A robot joint has its wires running through the middle of gear and motor. Wanted is the part that clamps the gear's cup to the output bearing, guards the wires from the fast motor shaft, and brings the output's angle to the encoder at the back.

Distances run backward from the clamping face of the cup's boss.

- Boss: 64 mm outside, 32 mm bore, 8 mm thick. In front of it, from -8 mm, the bearing's inner ring continues the 32 mm bore.
- Eight M10 screws of grade 12.9 on a 50 mm circle carry 800 N m peak by friction.
- Motor shaft: 28 mm bore, up to 2,400 rpm. At its rear a 25 x 32 x 4 mm ball bearing sits at 125.5 to 129.5 mm.
- Encoder ring: 25 mm bore, at 135 to 139.5 mm; it needs a true-running seat.
- The wires' liner is 21 mm outside.

Peak torque on the 25 mm screw radius is 800 / 0.025 = 32 kN. Eight M10 screws at about 48 kN each, with friction of 0.12, hold 46 kN. Their heads would dig into the thin boss one by one, so a 5 mm flange, 69 mm across, spreads their force. That asks for steel, and C45 is enough, since the tube behind carries almost no load.

Forward of the flange a 32 mm pilot, 13 mm long, passes through the boss and 5 mm into the bearing ring, so it centres both.

Backward runs a tube 25 mm outside and 21 inside. It stays 1.5 mm clear of the motor shaft and rests in the ball bearing near its end, so the encoder ring runs true.

Pilot, flange and tube are turned from bar against the tailstock. The tube is then ground, as bearing and ring both slide on it.

The part in CadQuery (millimetres):

```python
"""Output shaft 40. The clamping face of the cup's boss lies at z = 2.5, and +z runs backward."""

import cadquery as cq

FIT = 0.01
LEAD_IN = 0.5
CLEAR = {2.5: 2.9, 3: 3.4, 4: 4.5, 5: 5.5, 6: 6.6, 8: 9, 10: 11, 12: 13.5}
BEARING_W = 7
CUP_SCREWS = 8
TUBE_PILOT = 5
REAR_FLANGE_T = 8.5
RING_H = 4.5

tube_d, tube_bore = 25, 21
brake_h = 18
spline_w = 17
cup, cup_depth = 28.5, 34
boss_d, boss_t, boss_bore = 64, 8, 32
cup_pcd, cup_m = 50, 10
clamp_t = 5
stack, winding = 32, 6.5

cup_z = cup - cup_depth  # the cup's floor nests in the output bearing's inner ring
boss_z = cup_z + boss_t
clamp_z = boss_z + clamp_t
tube_z = cup_z - TUBE_PILOT
motor_z = cup + spline_w
front_z = motor_z + 6
stack_z = front_z + BEARING_W + 1 + winding
rear_z = stack_z + stack + winding + 1
brake_z = rear_z + REAR_FLANGE_T
encoder_z = brake_z + brake_h + 0.5
shaft_end = encoder_z + RING_H
tube_end = shaft_end + 0.5 + RING_H

bore, pilot, rim, tube = tube_bore / 2, boss_bore / 2 - FIT, boss_d / 2 + 2.5, tube_d / 2 - FIT
profile = [(bore, tube_z), (pilot, tube_z), (pilot, boss_z), (rim, boss_z), (rim, clamp_z), (tube, clamp_z),
           (tube, tube_end), (bore, tube_end)]

shaft = (
    cq.Workplane("XZ")
    .polyline(profile)
    .close()
    .revolve(360, (0, 0, 0), (0, 1, 0))
    .faces("<Z or >Z")
    .edges()
    .chamfer(0.4)
    .edges(cq.selectors.RadiusNthSelector(-1))
    .edges("<Z")
    .chamfer(LEAD_IN)
)

cup_screws = (
    cq.Workplane("XY", origin=(0, 0, boss_z))
    .polarArray(cup_pcd / 2, 0, 360, CUP_SCREWS)
    .circle(CLEAR[cup_m] / 2)
    .extrude(clamp_t)
)

result = shaft.cut(cup_screws)
```
